- Holds the idler of a toothed belt and slides 3 mm each way to tension it.
- Datum: idler axis at mid-width; x toward the belt, z up.
- Pulley: 35 mm wide, 36 mm over its flanges. Its shaft is 13 mm on the near side and 10 mm on the far side. A nut pulls the bearing stack, which ends at y 19.5, against the far support.
- Belt pull: up to 1,500 N along x.
- It slides on two seats at z -23, which run from y 25.5 each side out to shoulders 2.5 mm high, at y -45.5 on the near side and y 45.7 on the far side. Their inner edges are lips 3.5 mm thick and wide, with free space beneath down to z -30.5.
- Two M5 tension screws pull from behind at y ±20, z -21.5, through a wall at x -29.
- An M5 set screw pushes from the far side at x -10, z -17.5, and presses the block against the near shoulder.
- It must not tip. 300 a year.

The belt pulls 21.5 mm above the tension screws, a moment of 1,500 x 0.0215 = 32 N m. Resting on its seats alone, the block would lift at the back. So a keel reaches below the seats and hooks under both lips with 0.3 mm of play. Over the block's 39 mm length the hooks hold some 830 N.

The block is milled from 6061, from above and below. Feet 91 mm wide and 9 mm thick slide on the seats and give the set screw a face to push on. Two legs, each 9.2 mm thick, stand 39 mm apart around the pulley. Between them the fork is open to the front and right through the floor, so the lower belt run can leave. A low sill behind the pulley joins the legs and takes the tension screws.

The 13 and 10 mm bores are reamed in line, so the shaft goes in from the near side. The back stays 4 mm from the wall, more than the 3 mm of travel.

CAD program (CadQuery, mm):

```python
"""Take-up block. A fork on two feet, which slide on the rail seats. Its keel hooks under the seats' lips, so the belt can't tip it while it is being set."""

import cadquery as cq

AXIS_Z = 35  # the idler's; this, SEAT_Z and the tension screws' second figure are heights above the underside of the base it slides in
FLOOR_T = 4.5  # between the rails
SEAT_Z = 12
PAD_IN, LIP_IN, LIP_T = 29, 25.5, 3.5  # the rail seats overhang, and hold the take-up block down
RAIL_Y = 38
TENSION_SCREWS = [(side * 20, 13.5) for side in (-1, 1)]
RAIL_W = 15
DOWEL_LEAD_IN = 0.3
TAKE_UP_BACK, TAKE_UP_FRONT, TAKE_UP_TOP, TAKE_UP_SILL = 25, 14, 12, 17  # from the idler's axis; it slides 3 each way
TAKE_UP_W, TAKE_UP_FOOT_T, KEEL_PLAY = 2 * RAIL_Y + RAIL_W, 9, 0.3
KEEL_H = SEAT_Z - FLOOR_T - KEEL_PLAY
FORK_IN, FORK_OUT, FORK_DEPTH, FORK_R = 19.5, PAD_IN - KEEL_PLAY, 10, 6.5
IDLER_BEARING = (10, 22, 6, 13.8)  # 6900, clearance C3: bore, outside, width, over the inner ring
IDLER_HEAD_D = 13
PITCH = {3: 0.5, 4: 0.7, 5: 0.8, 6: 1, 8: 1.25}
SIDES = (-1, 1)
ON = (True, True, False)


def tapped(places, size, length):
    """Cuts blind tapped holes at the places, drilled three pitches deeper than the thread."""
    return places.cboreHole(size - PITCH[size], size, length, length + 3 * PITCH[size])


length, seat = TAKE_UP_BACK + TAKE_UP_FRONT, SEAT_Z - AXIS_Z
middle = TAKE_UP_FRONT - length / 2

feet = cq.Workplane(origin=(middle, 0, seat)).box(length, TAKE_UP_W, TAKE_UP_FOOT_T, centered=ON)
fork = cq.Workplane(origin=(middle, 0, seat - KEEL_H)).box(length, 2 * FORK_OUT, TAKE_UP_TOP - seat + KEEL_H, centered=ON)
lips = (
    cq.Workplane(origin=(middle, 0, seat))
    .pushPoints([(0, side * (LIP_IN - KEEL_PLAY + FORK_OUT) / 2) for side in SIDES])
    .rect(length, FORK_OUT - LIP_IN + KEEL_PLAY)
    .extrude(-(LIP_T + KEEL_PLAY))
)
gap = cq.Workplane(origin=(middle, 0, -TAKE_UP_SILL)).box(length, 2 * FORK_IN, AXIS_Z, centered=ON)
slot = (
    cq.Workplane(origin=(length - FORK_DEPTH, 0, 0))
    .rect(2 * length, 2 * FORK_IN)
    .extrude(-AXIS_Z)
    .edges("|Z")
    .fillet(FORK_R)
)
block = feet.union(fork).cut(lips).cut(gap).cut(slot)

# tension screws
block = tapped(
    block.copyWorkplane(cq.Workplane("ZY", origin=(-TAKE_UP_BACK, 0, 0)))
    .pushPoints([(z - AXIS_Z, y) for y, z in TENSION_SCREWS]),
    5, 13,
)

# bores for the idler's head and tip
block = (
    block.copyWorkplane(cq.Workplane("XZ", origin=(0, -FORK_OUT, 0)))
    .pushPoints([(0, 0)])
    .cskHole(IDLER_HEAD_D, IDLER_HEAD_D + 2 * DOWEL_LEAD_IN, 90, depth=FORK_OUT - FORK_IN)
    .copyWorkplane(cq.Workplane("XZ", origin=(0, FORK_IN, 0)))
    .pushPoints([(0, 0)])
    .hole(IDLER_BEARING[0], depth=FORK_OUT - FORK_IN)
)

result = block
```
